Design the strut that ties a toy robot's leg to its hip. It hinges at both ends and carries only pull and push, up to 5 N, while it swings 10° either side of level.

Datum: the axis of the hip's rung.
- Hip rung: 3.0 mm across, 6.4 long between its cheeks. It has two flats, 2.5 apart, that face along a line rising outward at 45°. The hip's frame leaves 3.9 below the rung's axis.
- Leg rung: parallel, 26.0 further out, 3.0 across and fully round, 6.4 long. The leg is fitted last and comes up from below.

Both joints must turn freely and go together by hand without loose pieces. Indoor use, with dust. A child may pull the leg. We need 600,000 a year.

Both ends have to go on by hand and then hold, so each is an open hook. PA6 is tough enough for a hook that springs, and at 600,000 a year the link is injection moulded in one piece.

The eyes are bored 3.2 for the 3.0 rungs, with a wall of 1.6. Their mouths are 2.6 wide. That passes the hip's 2.5 flats freely when the link slopes up at 45°, but not within the working 10°. At the leg, the round rung has to spring the mouth open by 0.4. Both mouths face downward, across the load, so pull and push bear on closed sides of the eye.

The body is 6 wide, which leaves 0.2 at each cheek, and 5 high. Two windows core it out to flanks of 1.4 with a 1.2 rib between them, so that it cools evenly. At 5 N the flanks bear 5/(2 x 1.4 x 5) = 0.4 MPa, so moulding sets their size, not strength.

The model, in CadQuery:

```python
"""Lower link. The strut. Both its hooks open downward, across the pull and push that it carries."""

import cadquery as cq

DRAFT = 0.6
PLAY = 0.2  # of a running fit
STRUT = 26
RUNG_D = 3
LINK_W = 6
HOOK = (3.2, 2.6)


def clip(body, x, r, mouth):
    """An eye for a rung, open downward."""
    plane = cq.Workplane("XZ", origin=(x, 0, 0))
    eye = plane.circle(r).extrude(LINK_W / 2, both=True)
    bore = plane.circle((RUNG_D + PLAY) / 2).extrude(LINK_W, both=True)
    half = [(mouth / 2, 0), (mouth / 2, -1.5), (mouth / 2 + 0.9, -r - 0.1)]
    opening = (
        plane.polyline(half + [(-u, v) for u, v in half[::-1]])
        .close()
        .extrude(LINK_W, both=True)
    )
    return body.union(eye).cut(bore).cut(opening)


link = cq.Workplane("XY").box(STRUT - 2, LINK_W, 5).translate((STRUT / 2, 0, 0))

for x in (0, STRUT):
    link = clip(link, x, *HOOK)

length = STRUT / 2 - 4.8
window = cq.Sketch().rect(length, 3.2).vertices().fillet(0.4)
for start in (4.2, STRUT / 2 + 0.6):
    link = link.cut(
        cq.Workplane("XY", origin=(start + length / 2, 0, -3))
        .placeSketch(window)
        .extrude(6, taper=-DRAFT)
    )

result = link
```
